An upright motor turns a robot's turret through a gear wheel that lies well below it. You design the gear on the motor's shaft. Measure everything downward from the motor's flange.

- Shaft: 35 mm, from 12 to 79 mm, with a 10 x 8 x 50 key and an M8 thread in its end.
- Seal lip for a 50 mm shaft, between 16.5 and 29 mm.
- Ball bearing 50 x 110 x 27, from 43 to 70 mm; its outer ring is free to slide.
- Wheel: 87 teeth, module 2.5, from 182 to 202 mm, its axis 146.25 mm away. That distance can close by 0.2 mm.

Peak torque is 45 N m either way, at up to 3,130 rpm, in grease. The yearly need is 500.

Centre distance and wheel leave 30 teeth. They are 24 mm wide, so they cover the wheel's 20 mm with 2 mm over at each end. Each tooth is thinned by 0.09 mm; with the wheel thinned alike, the 0.18 mm of backlash lets the centres close by 0.25 mm before the teeth bind.

The gear is one 192 mm long piece of 16MnCr5, turned, hobbed, case-hardened and ground. A 50 mm journal serves both seal and bearing, with a 60 mm shoulder below the bearing and a circlip groove above it. The bearing only steadies the gear; the motor's shaft locates it. An M8 screw from below pulls the gear onto the shaft, its head sunk 41 mm into the lower end. At the blind end of the bore a 44 mm groove lets the keyway tool run out. The keyway's corners lie 21.4 mm from the axis: a 42 mm groove would fall 0.4 mm short of them, and the tool would stop in solid metal; this one clears them by 0.6 mm. The thinnest wall, 2.1 mm, is where the keyway's corners and the circlip groove cross.

The model, in build123d:

```python
"""Gear on the shaft of the turret's motor. z points up and the motor's flange is at z = 478, so a place d below the flange is at z = 478 - d."""

from math import acos, atan2, cos, degrees, hypot, pi, radians, sin, tan
from typing import NamedTuple
from build123d import *

PEDESTAL_H = 900
FLOOR = Rot(0, 0, 90)
BASE = FLOOR * Pos(0, 0, PEDESTAL_H)
PRESS = 0.02
LEAD_IN = 0.5
DRILLED_UNDER = 17  # smaller bores are drilled, unless they are ground
BACKLASH = 0.03  # off the thickness of a tooth unless another value is given, as it is for this gear; the flanks are ground to ISO 1328 grade 5 after hardening
SPLINE = {12: (22, 10.5, 9.7), 30: (58, 28.5, 27.7)}  # by shaft: teeth, a hub's bore before it is broached, the neck where the hob runs out
SPLINE_MODULE = 0.5
FLARE = 3  # length of the cone between two steps
CIRCLIP = {12: (11.5, 1, 16), 15: (14.4, 1, 17), 17: (16.2, 1, 21.5), 25: (23.9, 1.2, 30.5), 30: (28.6, 1.5, 36.5), 50: (47, 2, 59)}  # DIN 471, and at 15 a snap ring without lugs: groove, thickness, outside
BEARING = {"6001": (12, 28, 8, 21), "6003": (17, 35, 10, 39), "6006": (30, 55, 13, 116), "6310": (50, 110, 27, 1070),
           "6702": (15, 21, 4, 3.4), "6817": (85, 110, 13, 270), "6901": (12, 24, 6, 10), "6909": (45, 68, 12, 130)}  # bore, outside, width, grams
CUT = Mode.SUBTRACT


def point(side, level, at=(0, 0)):
    a, b = at
    return Vector(*{"X": (level, a, b), "Y": (a, level, b), "Z": (a, b, level)}[side[-1]])


def sense(side):
    return -1 if side[0] == "-" else 1


def on(side, level=0, at=(0, 0), turn=0):
    """A place on that side, with its z pointing out."""
    return Plane(point(side, level, at), point(side, 0, (1, 0)), point(side, sense(side))).location * Rot(0, 0, turn)


def polar(radius, angle, at=(0, 0)):
    return at[0] + radius * cos(radians(angle)), at[1] + radius * sin(radians(angle))


def rect(a0, a1, b0, b1, r=0):
    return [(a0 + r, b0 + r, r), (a1 - r, b0 + r, r), (a1 - r, b1 - r, r), (a0 + r, b1 - r, r)]


def disc(d, at=(0, 0)):
    return [(*at, d / 2)]


def rounded(corners):
    """The outline through corners (a, b, radius of the rounding)."""
    arcs = []
    for before, (a, b, r), after in zip(corners[-1:] + corners, corners, corners[1:] + corners[:1]):
        into, out = atan2(b - before[1], a - before[0]), atan2(after[1] - b, after[0] - a)
        bend = (out - into + pi) % (2 * pi) - pi
        r = r if bend > 0 else -r
        arcs.append((*polar(r / cos(bend / 2), degrees(into + bend / 2) + 90, (a, b)), r))
    return arcs


def corners_of(outline, inset=0):
    """For each arc: start, middle, end, centre and radius."""
    arcs = [(a, b, r - inset) for a, b, r in outline]
    normals = [degrees(atan2(q[1] - p[1], q[0] - p[0]) - acos((p[2] - q[2]) / hypot(q[0] - p[0], q[1] - p[1]))) for p, q in zip(arcs, arcs[1:] + arcs[:1])]
    out = []
    for (a, b, r), into, away in zip(arcs, normals[-1:] + normals, normals):
        sweep = (away - into) % 360 if r > 0 else -((into - away) % 360)
        out.append((*(polar(r, into + sweep * f, (a, b)) for f in (0, 0.5, 1)), (a, b), r))
    return out


def wire(side, level, outline, inset=0):
    if len(outline) == 1:
        return Wire.make_circle(outline[0][2] - inset, Plane(on(side, level, outline[0][:2])))
    arcs, edges = corners_of(outline, inset), []
    for (start, middle, end, _, r), following in zip(arcs, arcs[1:] + arcs[:1]):
        if r:
            edges.append(Edge.make_three_point_arc(*(point(side, level, p) for p in (start, middle, end))))
        edges.append(Edge.make_line(point(side, level, end), point(side, level, following[0])))
    return Wire(edges)


def prism(side, outline, start, end):
    return Solid.extrude(Face(wire(side, start, outline)), point(side, end - start))


def revolved(side, profile, at=(0, 0)):
    """profile: corners (radius, level) or (radius, level, rounding) about the axis through at."""
    corners = [(*p, 0)[:3] for p in profile]
    area = sum(p[0] * q[1] - q[0] * p[1] for p, q in zip(corners, corners[1:] + corners[:1]))
    section = Face(wire("Y", 0, rounded(corners if area > 0 else corners[::-1])))
    return Solid.revolve(section, 360, Axis.Z).moved(on(side[-1], 0, at))


def pad(side, outline, start, end, edge=0, mode=Mode.ADD):
    """Extrudes an outline from start to end; edge rounds the rim at the end."""
    block = prism(side, outline, start, end)
    if edge:
        block = block.fillet(edge, [e for e in block.edges() if all(abs(p.dot(point(side, 1)) - end) < 1e-4 for p in (e @ 0, e @ 1))])
    add(block, mode=mode)


def boss(side, d, start, end, at=(0, 0), edge=0, mode=Mode.ADD):
    pad(side, disc(d, at), start, end, edge, mode)


class Slot(NamedTuple):
    """A straight cut with round ends, from top down to floor."""
    side: str
    floor: float
    top: float
    start: tuple
    end: tuple
    width: float
    closed_fit: bool = False  # it is finished all round

    def solids(self):
        return [prism(self.side, [(*self.start, self.width / 2), (*self.end, self.width / 2)], self.floor, self.top)]


def machine(*cuts):
    """Takes the cuts off the piece that is being built."""
    for cut in cuts:
        add(cut.solids(), mode=CUT)


class Key(NamedTuple):
    """DIN 6885 A: width, height, length, and the depth of its seat in the shaft."""
    w: float
    h: float
    l: float
    depth: float

    def seat(self, shaft, middle):
        return Slot("+X", shaft / 2 - self.depth, shaft / 2 + 1, (0, middle - (self.l - self.w) / 2), (0, middle + (self.l - self.w) / 2), self.w)

    def place(self, shaft, middle):
        return on("+X", shaft / 2 - self.depth, (0, middle), 90)

    def reach(self, shaft):
        return shaft / 2 - self.depth + self.h + 0.3


class Teeth(NamedTuple):
    module: float
    count: int
    start: float = 0
    end: float = 0
    thinned: float = BACKLASH

    @property
    def tip(self):
        return self.module * (self.count + 2)


def flank(module, count, thinned=BACKLASH):
    """Radius and half angle of a 20 degree involute tooth: root, start of the involute, middle, tip."""
    pitch = module * count / 2
    base, root, tip = pitch * cos(radians(20)), pitch - 1.25 * module, pitch + module
    involute = lambda r: tan(acos(min(base / r, 1))) - acos(min(base / r, 1))
    thickness = module * pi / 2 - thinned
    half = lambda r: degrees(thickness / (2 * pitch) + involute(pitch) - involute(r))
    low = max(base, pitch - module)
    return [(root, half(low) + degrees(0.2 * module / root)), *((r, half(r)) for r in (low, (low + tip) / 2, tip + 0.05))]


def spline_bore(shaft):
    """Corners of the hole in a hub that fits the spline, flank on flank."""
    count, bore, _ = SPLINE[shaft]
    _, (r0, a0), middle, tip = flank(SPLINE_MODULE, count, BACKLASH / 2)
    foot = (bore / 2, a0 + (middle[1] - a0) * (bore / 2 - r0) / (middle[0] - r0))
    return [polar(r, 360 * k / count + way * a) for k in range(count) for way in (-1, 1) for r, a in (foot, middle, tip)[::-way]]


def tooth_gap(rising, falling, beyond):
    """The gap between two flanks, each given from root to tip."""
    flanks = [e for f in (rising, falling) for e in (Edge.make_line(f[0], f[1]), Edge.make_three_point_arc(*f[1:]))]
    return Wire([*flanks, Edge.make_line(rising[0], falling[0]), Edge.make_line(rising[-1], beyond), Edge.make_line(beyond, falling[-1])])


def hob(teeth):
    """Cuts spur teeth; the first stands on +x."""
    side, step = flank(teeth.module, teeth.count, teeth.thinned), 360 / teeth.count
    at = lambda r, angle: Vector(*polar(r, angle), teeth.start)
    gap = Face(tooth_gap([at(r, a) for r, a in side], [at(r, step - a) for r, a in side], at(teeth.tip / 2 + 1, step / 2)))
    gap = Solid.extrude(gap, Vector(0, 0, teeth.end - teeth.start))
    add([gap.moved(Rot(0, 0, step * k)) for k in range(teeth.count)], mode=CUT)


class Turned(NamedTuple):
    """A turned piece along z from start. outside and inside: steps (diameter, up to z). grooves: (diameter, from, to)."""
    start: float
    outside: list
    inside: list = ()
    grooves: list = ()
    ground: tuple = ()  # diameters that are ground after hardening
    teeth: list = ()
    keyway: tuple = ()  # key, bore, from, to
    cuts: list = ()
    relief: tuple = ()  # a groove in a blind bore, where the keyway's tool runs out: diameter, from, to
    splined: int = 0  # the shaft whose spline the bore fits
    narrow: tuple = ()  # z of shoulders that need their whole width, and so have no lead-in
    flared: tuple = ()  # z where a step begins with a cone: a pin's root, the lead-in of a shrink seat

    @property
    def end(self):
        return self.outside[-1][1]

    def contour(self, inside=False):
        """Corners (radius, z) along the outside or the bore, with a lead-in at each turned edge."""
        steps, out, corners = self.inside if inside else self.outside, -1 if inside else 1, []
        for k, (d, to) in enumerate(steps):
            begin = steps[k - 1][1] if k else self.start
            drilled = inside and d < DRILLED_UNDER and d not in self.ground
            before, after = (not drilled and (out * (d - steps[i][0]) > 1.5 if 0 <= i < len(steps) else True) for i in (k - 1, k + 1))
            root = [(min(d / 2 + FLARE, steps[k - 1][0] / 2), begin), (d / 2, begin + FLARE)] if begin in self.flared and not inside else [(d / 2, begin)]
            corners += [(d / 2 - out * LEAD_IN, begin), (d / 2, begin + LEAD_IN)] if before and begin not in self.narrow else root
            corners += [(d / 2, to - LEAD_IN), (d / 2 - out * LEAD_IN, to)] if after and to not in self.narrow else [(d / 2, to)]
        return corners


def turn(piece):
    """Builds a turned piece: blank, grooves, teeth, keyway, holes."""
    bore = piece.contour(inside=True) or [(0, piece.start), (0, piece.end)]
    revolve(Face(Wire.make_polygon([(r, 0, z) for r, z in piece.contour() + bore[::-1]])), Axis.Z)
    widest = max(d for d, _ in piece.outside)
    for d, start, end in piece.grooves:
        add(revolved("Z", [(d / 2, start), (widest, start), (widest, end), (d / 2, end)]), mode=CUT)
    for teeth in piece.teeth:
        hob(teeth)
    if piece.keyway:
        key, d, start, end = piece.keyway
        pad("Z", rect(0, key.reach(d), -key.w / 2, key.w / 2), start, end, mode=CUT)
    if piece.relief:
        boss("Z", *piece.relief, mode=CUT)
    if piece.splined:
        pad("Z", [(*p, 0) for p in spline_bore(piece.splined)], piece.start, piece.end, mode=CUT)
    machine(*piece.cuts)


def clip_groove(shaft, face, way):
    """The groove of a circlip that lies against face, on the side toward way."""
    groove, thickness, _ = CIRCLIP[shaft]
    return (groove, *sorted((face, face + way * (thickness + 0.1))))


class Frame(NamedTuple):
    """A servo motor's frame. The flange's face is z = 0 and the shaft points to +z."""
    square: float
    flange: float
    pilot: float
    pilot_h: float
    pcd: float
    screw: int
    shaft: float
    shoulder: float
    shaft_end: float
    key: Key
    end_screw: int
    cap: float  # diameter of the encoder's cap
    cap_h: float
    socket: float  # thread of the power socket
    eye: int = 0  # thread of the boss for an eyebolt


LARGE = Frame(180, 18, 114.3, 3.2, 200, 12, 35, 12, 79, Key(10, 8, 50, 5), 8, 88, 38, 40, 8)
BASE_PARTING = 10
BOX_BACK = -381
BOX_TOP = 218
BOX_MIDDLE = (BASE_PARTING + BOX_TOP) / 2
GASKET_FITTED = 2
PANEL = BASE * on("-X", BOX_BACK - GASKET_FITTED, (0, BOX_MIDDLE), 180)
S_THINNED = 0.09
S_PINION = Teeth(2.5, 30, 274, 298, S_THINNED)
S_MOTOR_Z = 478
S_BEARING_Z = 408
S_SHAFT_TOP = S_MOTOR_Z - LARGE.shoulder
S_SCREW_Z = 315
S_INPUT = Turned(S_PINION.start, [(S_PINION.tip, S_PINION.end), (60, S_BEARING_Z), (50 + PRESS, S_SHAFT_TOP)], [(15, S_SCREW_Z), (9, 394), (LARGE.shaft, S_SHAFT_TOP)],
                 [clip_groove(50, S_BEARING_Z + BEARING["6310"][2], 1)], (50 + PRESS, LARGE.shaft), [S_PINION], (LARGE.key, LARGE.shaft, 398, S_SHAFT_TOP), relief=(44, 395, 401))  # the groove clears the keyway's corners, 21.4 from the axis
INSIDE = PANEL * Rot(0, 180, 0)
inside = lambda at: INSIDE * Pos(-at[0], at[1])

with BuildPart() as gear:
    turn(S_INPUT)

result = gear.part
```
